- Holds the reducer that lifts a robot's ram.
- Datum: the reducer's output axis; x sideways toward the rack, y up.
- Below: a 12 mm base plate, 260 mm wide, its top at y = −188, welded on. Two 10 mm gussets, 230 mm high, stand behind at x = ±110.
- Reducer: 115 mm square flange against the rear face, 110 mm pilot, four M8 × 30 screws on a 130 mm circle at 45°, entered from the front.
- Oiling wheel in front: M8 stud at x = 12.7, y = 80.
- Pinion: middle 82 mm ahead of the front face. Peak tooth force 6 kN vertical, 2.3 kN sideways, 2.1 kN along the axis.
- The axis must lie parallel to the base.
- Forty a year.

The overhung pinion tips the plate. The vertical force gives 6 kN × 92 mm = 0.55 kN m about its mid-plane, and the thrust adds 2.1 kN × 188 mm = 0.39 kN m at the foot. A 260 × 20 mm section would take both at 55 MPa even without the gussets, so S235 does, and the gussets add stiffness.

The blank is laser-cut, 260 mm wide to match the base and 310 mm high. It is welded and stress relieved, and only then is the 110 H7 pilot bored, from the finished base, because welding would tilt an earlier bore. In the same clamping the flange's seat on the rear face, 120 mm square, is milled square to the base, for the screws pull the flange flat against it and so it sets the axis's direction. The cut takes 1 mm at most, which keeps the screws' ends within the reducer's 12 mm flange.

At 20 mm thick, an M8 × 30 screw passes through and enters the reducer by 10 mm. Between the pilot and the 9 mm screw holes 5.5 mm of steel remains. The plate rises 122 mm above the axis, which leaves 42 mm above the centre of the oiling wheel's thread. The top corners are cut off at 25 mm.

The model, in OpenSCAD:

```openscad
/* Reducer upright. The reducer's axis is at the origin. */

$fn = 192;

CLEAR_8 = 9;
TOOTH_STEP = 20 / 3;
PINION_TEETH = 30;
FELT_TEETH = 18;
PINION_R = PINION_TEETH * TOOTH_STEP / 2 / PI;
FELT_R = FELT_TEETH * TOOTH_STEP / 2 / PI;
FELT_AWAY_Z = 80;  // from the pinion, along the rack
Z_REDUCER = [115, 165, 110, 130, 12];
Z_PINION_Z = 200;
UPRIGHT = [260, 310, 20];
Z_BASE = [145, 260, 12];
CHAMFER = 25;
eps = 0.01;

function grid(dx, dy, x = 0, y = 0) =
    [for (i = [-1, 1], j = [-1, 1]) [x + i * dx / 2, y + j * dy / 2]];

function square_on(circle) = grid(circle / sqrt(2), circle / sqrt(2));

// Holes right through.
module holes(d, spots) {
    for (spot = spots)
        translate([spot[0], spot[1], -eps])
            cylinder(d = d, h = UPRIGHT[2] + 2 * eps);
}

UPRIGHT_FELT = [PINION_R - FELT_R, FELT_AWAY_Z];

low = Z_BASE[2] - Z_PINION_Z;
half = UPRIGHT[0] / 2;
high = low + UPRIGHT[1];

module outline() {
    polygon([
        [-half, low],
        [half, low],
        [half, high - CHAMFER],
        [half - CHAMFER, high],
        [-half + CHAMFER, high],
        [-half, high - CHAMFER]
    ]);
}

difference() {
    linear_extrude(height = UPRIGHT[2]) outline();
    holes(Z_REDUCER[2], [[0, 0]]);
    holes(CLEAR_8, square_on(Z_REDUCER[3]));
    holes(8, [UPRIGHT_FELT]);
}
```
